A small solenoid valve in a hydraulic hand needs its moving part. It shuts an orifice by spring and is lifted by a coil.

Take the orifice's edge, 0.9 mm across, as zero.
- A rubber ball of 1.5 mm does the sealing, and your part carries it. Shut, its centre is 0.6 mm up.
- The guide is a 4 mm bore that begins 2.9 mm up. Below it is an open chamber of 5.5 mm.
- The magnet's flat pole face is 11 mm up. The lift is 0.3 mm, and the coil pulls with about 2 N across that gap.
- The spring is 1.6 mm outside, of 0.2 mm wire. It bears on the pole face and gives its 0.47 N at a length of 4.3 mm.

It works in thin oil at up to 10 bar, and must not stick or close slowly on trapped oil. 100 a year.

The part carries the coil's flux and lies in oil, so it is 430 stainless, which is magnetic and doesn't rust. It is turned from annealed bar, 3.9 mm across and 10.35 mm long, with 0.05 mm of play all round in the guide. Its top stands at 10.65 mm when shut, which leaves the 0.3 mm lift below a foil of 0.05 mm on the pole face.

The spring sits in a pocket 1.8 mm wide and 4 mm deep. With the lift that makes its 4.3 mm. The ball is pressed into a 1.4 mm hole in the nose and stands out 0.45 mm, so the metal stays 0.3 mm off the seat. The nose is bevelled 0.9 mm to let oil reach the orifice.

Oil in the gap under the pole has to get out of the way. A 1.1 mm vent runs down from the spring's pocket to a 1 mm cross hole, 2.3 mm above the orifice and so just below the guide when shut. The depth of the ball's hole from the top face is held to 0.02 mm, since it sets the lift.

The foil is a brass disc, 3.8 mm across, between spring and pole face, and keeps the part from sticking open. Without it the lifted top would lie steel on steel against the pole, and if 0.5 T stayed in the metal after the current stops, the 9.4 mm² of face would hold with 0.9 N against the spring's 0.58 N. With it, some 25 mm of iron path at annealed 430's coercive field of about 500 A/m drive only 0.3 T across the 0.05 mm of brass. That holds with 0.4 N, and the spring wins. The coil now pulls across 0.35 mm, so its first pull is about 1.5 N, still more than the spring's 0.47 N and the 0.64 N with which 10 bar can hold the ball down. The disc is a piece of its own: I ask the valve's designer to add it to the parts, and to have it put in before the spring.

The part in OpenSCAD (millimetres):

```openscad
// Valve plunger. z = 0 lies 6.5 mm above the orifice's edge. The vent lets the oil out of the gap under the pole as the plunger lifts.

$fn = 96;

ORIFICE = 0.9;
SEAT_DEEP = 6.5;
// a rubber ball in the plunger's nose shuts the orifice
SEAT_BALL_D = 1.5;
SEAT_BALL_OUT = 0.45;
SEAT_BALL_GRIP = 1.4;
PLUNGER_D = 3.9;
POLE_FACE = 4.5;
FOIL_T = 0.05;  // a brass disc on the pole face, so that leftover magnetism can't hold the plunger up
STROKE = 0.3;
VENT_D = 1.1;
VENT_Z = -4.3;
CROSS_VENT_D = 1;
CROSS_VENT_Z = -4.2;
SPRING_D = 1.6;
SPRING_POCKET = 4;

PLUNGER_TOP = POLE_FACE - FOIL_T - STROKE;
SEAT_BALL_Z = sqrt(pow(SEAT_BALL_D, 2) - pow(ORIFICE, 2)) / 2 - SEAT_DEEP;  // it rests on the orifice's edge
PLUNGER_NOSE = SEAT_BALL_Z - SEAT_BALL_D / 2 + SEAT_BALL_OUT;

module plunger_profile() {
    r = PLUNGER_D / 2;
    grip = SEAT_BALL_GRIP / 2;
    pocket = (SPRING_D + 0.2) / 2;
    floor_z = SEAT_BALL_Z + SEAT_BALL_D / 2;
    polygon([
        [0, floor_z],
        [grip, floor_z],
        [grip, PLUNGER_NOSE],
        [r - 0.9, PLUNGER_NOSE],
        [r, PLUNGER_NOSE + 0.9],
        [r, PLUNGER_TOP],
        [pocket, PLUNGER_TOP],
        [pocket, PLUNGER_TOP - SPRING_POCKET],
        [0, PLUNGER_TOP - SPRING_POCKET]
    ]);
}

// The vent ends in a drill's cone.
module vent() {
    rotate_extrude()
        polygon([
            [0, VENT_Z - 0.3 * VENT_D],
            [VENT_D / 2, VENT_Z],
            [VENT_D / 2, PLUNGER_TOP],
            [0, PLUNGER_TOP]
        ]);
}

module cross_vent() {
    translate([0, 0, CROSS_VENT_Z])
        rotate([90, 0, 0])
            cylinder(d = CROSS_VENT_D, h = 2 * PLUNGER_D, center = true);
}

module plunger() {
    difference() {
        rotate_extrude() plunger_profile();
        vent();
        cross_vent();
    }
}

plunger();
```
